Each side of our underwater vehicle carries a plate with its name and number, readable from a boat alongside.

It lies on the flat outer face of a white plastic side frame. Measure from the middle between two M4 threads, which are 118 mm apart on a level line and 12 mm deep. The flat band reaches 18 mm below that line and 25 mm above it; beyond that the frame's edges are rounded. To left and right, keep within 100 mm of the middle, clear of the frame's own screws.

There is no load beyond scraping along quays and being hosed down. Corners must not cut hands or catch ropes, and the plate should stand out from the side as little as possible. It sees sun and salt water. 80 a year.

Nothing pulls on this plate, so thin sheet is enough: 2 mm aluminium 5052, laser-cut, which needs no tool. It is stiff enough to lie flat between two screws and adds little to the vehicle's width.

The band sets the height. With 18 mm below the screw line, a 34 mm plate centred on that line stays 1 mm inside the flat. Its length is 158 mm, which gives the lettering room and leaves 20 mm beyond each screw, well short of the frame's own screws.

The two holes are 4.5 mm on the 118 mm pitch and take M4 button screws. Corners have a 4 mm radius. Tumbling takes the burr off every edge, then a 20 µm anodised coat protects the metal in salt water and gives a dark ground for the lettering.

A blank plate would tell a boat alongside nothing, so the name and number are laser-marked after anodising, in characters 20 mm high. At the usual 1/200 of the reading distance, they read easily from 4 m. The laser bleaches the coat's dark dye and leaves the coat itself whole, so the characters are light and the metal stays protected.

They stand in one line, centred in the 110 mm between the screw heads. Seven fit: at 12 mm wide and 4 mm apart they take 108 mm. The order for each vehicle gives the text for both its plates, at most seven characters with the space.

The part in OpenSCAD (millimetres):

```openscad
// Name plate.

$fn = 96;

SIDES = [1, -1];  // the plate's two ends
NAME_PLATE = [158, 34, 2];
NAME_PLATE_PITCH = 118;
CORNER = 4;
CLEAR = 4.5;  // clearance hole for M4
eps = 0.5;

// The face is plain here: name and number, 20 mm high, are laser-marked between the screws after anodising
difference() {
    linear_extrude(NAME_PLATE[2])
        offset(r = CORNER)
            square([NAME_PLATE[0] - 2 * CORNER, NAME_PLATE[1] - 2 * CORNER], center = true);

    for (s = SIDES)
        translate([s * NAME_PLATE_PITCH / 2, 0, -eps])
            cylinder(d = CLEAR, h = NAME_PLATE[2] + 2 * eps);
}
```
